This part carries the swinging nose of a pipette controller. Sizes in mm from the swing axis at mid-width, depths down the nose.

Housing sleeves start 10.55 either side: a 6×1 O-ring, then a 6.1 bore from 12.3. An acetal slider behind, pushed forward by a spring, locks the nose at 0, 10 and 20° forward of plumb. Its two nubs lie 6.8–10.9 off the middle and 1.5 above the axis, reaching in to 18.9 with 1.2 tips and 8° flanks.

From below come a hose elbow (post 5, disc 13.1 at depth 5–6.5, barb 4 pointing 11 back at axis level), a 13.5 silicone seal, and a shield with its 1.8 floor at depth 12.2, flats 32.7 apart and two hooks for a 34 edge. A cone threaded 28×2 clamps the shield; the filter starts at depth 20.5.

25 N acts across the nose at depth 62. We need 20,000 a year.

The sideways push makes 25 x 62 = 1,550 N mm about the axis. Teeth hold that without a heavy clamp: at about 20 mm radius it is 78 N, or 39 N on each of two cheeks. Each cheek has three notches, 10° apart. Their 8° flanks have a tangent of 0.14, below the 0.2 or so of friction between acetal faces, so the nubs should stay in; greasy notches are to be tested. The notches run 0.5 mm deeper than the nubs, which therefore wedge and take up play.

I mould it in acetal, which also turns easily in the bores. Two slides form the thread, cheeks, notches and trunnions.

The cheeks stand 13.6 mm apart, so a hose can leave between them at axis level. The elbow and seal press into a 13 mm cup, and a 4.7 mm slot lets the barb pass. Flats 32 mm apart on the flange keep the shield from turning.

The model, in FreeCAD:

```python
"""Pivot body."""

import math
import FreeCAD as App
import Part
from FreeCAD import Vector

DRAFT = 0.6
PIVOT = Vector(29, 0, 131.5)
NOSE_ANGLES = (20, 10, 0)
BALL_WALL = 1.8
CONE_TOP = 14
THREAD = 28
THREAD_END = 19.5
FLANGE = 34
FLANGE_FLATS = 32
FLANGE_TOP = 10.2
BEAD = 0.4
FLANGE_SEAT = CONE_TOP - BALL_WALL
CHEEK_IN, CHEEK_OUT, CHEEK_TOP = 6.8, 10.4, 5
TRUNNION = 6
TRUNNION_END = 17
SECTOR = 21
NUB_UP = 1.5
NUB_IN = 2.1
NUB_FLANK = 8
NUB_WEAR = 0.5
CUP, CUP_TOP = 13, 5
ELBOW_REACH = 11
YOKE = 50.6


def polygon(points):
    return Part.makePolygon(points + points[:1])


def both_ways(face, reach):
    """The face extruded by the vector reach to each side."""
    return face.translated(reach * -1).extrude(reach * 2)


def turned(outline):
    """A body of revolution about Z from (radius, z)."""
    face = Part.Face(polygon([Vector(0, -r, z) for r, z in outline]))
    return face.revolve(Vector(0, 0, 0), Vector(0, 0, 1), 360)


def flange_rim(play=0.0):
    """The bead over which the shield's two hooks snap, as (radius, z)."""
    r, ledge = FLANGE / 2 + play, 2 * play - FLANGE_TOP - 1
    return [(r - BEAD, -FLANGE_TOP), (r - BEAD, ledge + 0.03), (r, ledge), (r, 0.55 - FLANGE_SEAT), (r - BEAD, -FLANGE_SEAT)]


def nub(deeper=0.0):
    """The release slider's tapered tooth, as (x, z) from the pivot. A notch has the same flanks and is deeper, so the spring wedges the tooth."""
    tip, root = SECTOR - NUB_IN, YOKE - PIVOT.x + 0.3
    half = lambda x: 0.6 + (x - tip) * math.tan(math.radians(NUB_FLANK))
    return [(x, NUB_UP + side * half(x)) for x, side in ((tip - deeper, -1), (root, -1), (root, 1), (tip - deeper, 1))]


def between_cheeks():
    top = CHEEK_IN + 0.3
    bottom = top - 60 * math.tan(math.radians(DRAFT))
    face = Part.Face(polygon([Vector(0, -bottom, -30), Vector(0, bottom, -30), Vector(0, top, 30), Vector(0, -top, 30)]))
    return both_ways(face, Vector(2 * FLANGE, 0, 0))


def barb_slot():
    """The elbow's barb passes here on its way in."""
    def outline(inset, z):
        x0, x1, y = inset, ELBOW_REACH + 0.4 - inset, 4.7 / 2 - inset
        return polygon([Vector(x0, -y, z), Vector(x1, -y, z), Vector(x1, y, z), Vector(x0, y, z)])

    return Part.makeLoft([outline(0, -FLANGE_SEAT), outline(FLANGE_SEAT * math.tan(math.radians(DRAFT)), 0)], True, True)


def on_sector(angle):
    return Vector(SECTOR * math.cos(math.radians(angle)), 0, SECTOR * math.sin(math.radians(angle)))


gap = both_ways(Part.Face(polygon([Vector(x, 0, z) for x, z in nub(NUB_WEAR)])), Vector(0, FLANGE / 2, 0))
gap = gap.makeFillet(0.45, [e for e in gap.Edges if e.CenterOfMass.x < SECTOR - NUB_IN and e.Length > CHEEK_OUT])

outline = Part.makePolygon([
    on_sector(33), Vector(12, 0, CHEEK_TOP), Vector(-11, 0, CHEEK_TOP), Vector(-11, 0, 0),
    Vector(-8, 0, -FLANGE_SEAT), Vector(12, 0, -FLANGE_SEAT), Vector(13, 0, -4), on_sector(-4)])
arc = Part.Arc(on_sector(-4), on_sector(15), on_sector(33)).toShape()
body = both_ways(Part.Face(Part.Wire(outline.Edges + [arc])), Vector(0, CHEEK_OUT, 0))
for angle in NOSE_ANGLES:
    body = body.cut(gap.rotated(Vector(0, 0, 0), Vector(0, -1, 0), angle))
body = body.cut(between_cheeks())

flange = turned([(0, 1.6 - CUP_TOP), (CUP / 2 + 1.7, 1.6 - CUP_TOP), (CUP / 2 + 1.9, 0.3 - FLANGE_TOP), *flange_rim(),
                 (THREAD / 2, -FLANGE_SEAT), (THREAD / 2, 0.5 - THREAD_END), (THREAD / 2 - 0.5, -THREAD_END), (THREAD / 2 - 2, -THREAD_END),
                 (THREAD / 2 - 2.2, -FLANGE_SEAT), (0, -FLANGE_SEAT)])
flange = flange.common(Part.makeBox(2 * FLANGE, FLANGE_FLATS, 2 * FLANGE, Vector(-FLANGE, -FLANGE_FLATS / 2, -FLANGE)))
body = body.fuse(flange)

trunnion = turned([(1.4, CHEEK_OUT), (TRUNNION / 2, CHEEK_OUT), (TRUNNION / 2 - 0.05, TRUNNION_END - 1), (TRUNNION / 2 - 0.6, TRUNNION_END), (1.5, TRUNNION_END)])
for side in (1, -1):
    body = body.fuse(trunnion.rotated(Vector(0, 0, 0), Vector(1, 0, 0), -90 * side))
body = body.removeSplitter()

body = body.cut(turned([(0, 0), (2.8, 0), (2.8, -CUP_TOP), (CUP / 2, -CUP_TOP), (CUP / 2 + 0.07, -FLANGE_SEAT), (0, -FLANGE_SEAT)]))
body = body.cut(barb_slot())

result = body.removeSplitter()
Part.show(result)
```
